Rental crews fit a camera of up to 6.5 kg to this plate, slide it into a gimbal and shift it until it balances, with at least 80 mm of travel. The gimbal's dovetail slot is 39 mm long, 44 wide at its floor and 8 deep, with 60° flanks; a thumb screw with a 4 mm tip enters the right flank, seen from behind the camera, 4 mm above the floor and 11 mm from the slot's middle toward the lens, and must keep the plate from falling out even when only slackened. The camera has two 1/4-20 UNC sockets in its base, 18 mm apart along the lens's axis, for screws with heads 13 across and 3.5 high, and it may point straight up, when 64 N acts along the slot; one plate goes with each of 50 gimbals a year.

A slackened lock screw must still be a stop, so its tip runs in a groove that is closed at both ends. The groove is 98 mm long and 5 wide, which gives the 4 mm tip 94 mm of travel. The screw has to be backed right out of it before the plate can leave.

The plate is milled from 6061-T6, 130 long and 11 high. Its flanks match the slot with 0.2 mm of play, which the lock screw takes up by pressing the plate against the far side. Standing 3 mm above the slot, it keeps the camera clear of the seat.

A 6.6 mm slot along the middle takes both camera screws at any position, and two screws stop the camera from swivelling. Underneath, an 18 mm wide recess, 7 deep, sinks their heads clear of the slot's floor and leaves 4 mm of metal for them to clamp. Between recess and groove 7.5 mm remains.

CAD program (CadQuery, mm):

```python
"""Camera plate."""

import math
import cadquery as cq

TAIL_Z = 16
TAIL_W = 44
TAIL_ANGLE = 60
SLIDE_T = 11
LOCK_Z = 20
SLIDE_PLAY = 0.2
SLIDE_X = (-90, 40)
KEEP_X, KEEP_Y, KEEP_W = (-61, 37), 16.5, 5  # the closed groove in which the lock screw keeps the camera plate


def mirrored(half):
    """Corners of the side x > 0, and of its mirror image."""
    return half + [(-x, y) for x, y in half[::-1]]


SLIDE_W, SLIDE_SLOT, SLIDE_RECESS, RECESS_W = TAIL_W - SLIDE_PLAY, (SLIDE_X[0] + 12, SLIDE_X[1] - 12), SLIDE_T - 4, 18


def make_camera_plate():
    lean = 1 / math.tan(math.radians(TAIL_ANGLE))
    plate = (
        cq.Workplane("YZ")
        .workplane(offset=SLIDE_X[0])
        .polyline(mirrored([(SLIDE_W / 2 - lean, 0), (SLIDE_W / 2 - lean, 1), (SLIDE_W / 2 - lean * SLIDE_T, SLIDE_T)]))
        .close()
        .extrude(SLIDE_X[1] - SLIDE_X[0])
    )
    groove = (
        cq.Workplane("XZ")
        .workplane(offset=KEEP_Y)
        .center(sum(KEEP_X) / 2, LOCK_Z - TAIL_Z)
        .slot2D(KEEP_X[1] - KEEP_X[0], KEEP_W)
        .extrude(SLIDE_W / 2)
    )
    plate = plate.cut(groove)
    for width, depth in ((6.6, SLIDE_T), (RECESS_W, SLIDE_RECESS)):  # slot for the two 1/4-20 UNC camera screws and their heads
        slot = (
            cq.Workplane("XY")
            .center(sum(SLIDE_SLOT) / 2, 0)
            .slot2D(SLIDE_SLOT[1] - SLIDE_SLOT[0] + width, width)
            .extrude(depth)
        )
        plate = plate.cut(slot)
    return plate


result = make_camera_plate()
```
